A removable dust bin passes its air to a fan through a round joint. Seal it.

Both sides end in flat collars, 37.4 mm outside and 29.6 inside, on a common axis. Their faces are parallel, 2.1 mm apart, and lean 6° from upright, so that they part as the bin is lifted straight up. The seal stays on the fan's collar. The bin weighs about 110 g empty and must not be pushed up out of its seat, nor scrape the seal over its whole lift. A foam ring under its inlet pushes it up with about 4 N; ribs of the closed lid, 0.15 mm above the bin, hold it down. Suction reaches 1.2 kPa; the air is filtered, but some fine dust remains. The bin comes out daily. We build 60,000 robots a year, with one joint each.

The collars stand 2.1 mm apart, so a foam ring 3 mm thick is squeezed by 30%. That takes up moulding scatter and still leaves the foam springy. Ordinary open-cell foam lets air through at this squeeze, so the sheet must be a fine-celled (microcellular) sealing grade, and an extra-soft one, of about 5 kPa at this squeeze; common grades press several times harder.

The ring is 36.8 mm outside and 30.6 inside. It stays 0.3 mm within the collar's edge, where the bin could catch it, and 0.5 mm clear of the air's bore. Its area is 328 mm². At 5 kPa the foam pushes with 1.6 N, of which sin 6°, or 0.17 N, acts upward. The bin's own 1.1 N outweighs that, but not the 4 N from below as well; the closed lid's ribs hold it down.

On removal the 0.9 mm of squeeze is gone after 0.9/sin 6° = 9 mm of lift, so the foam rubs only briefly. A steel-rule die cuts it from sheet, and glue holds it on the fan.

The part in OpenSCAD (millimetres):

```openscad
// Fan gasket.

$fn = 180;

PORT_D = 29.4;
COLLAR_D = 37.4;
SEAL_T = 3;

eps = 0.01;

difference() {
    cylinder(d = COLLAR_D - 0.6, h = SEAL_T);
    translate([0, 0, -eps])
        cylinder(d = PORT_D + 1.2, h = SEAL_T + 2 * eps);
}
```
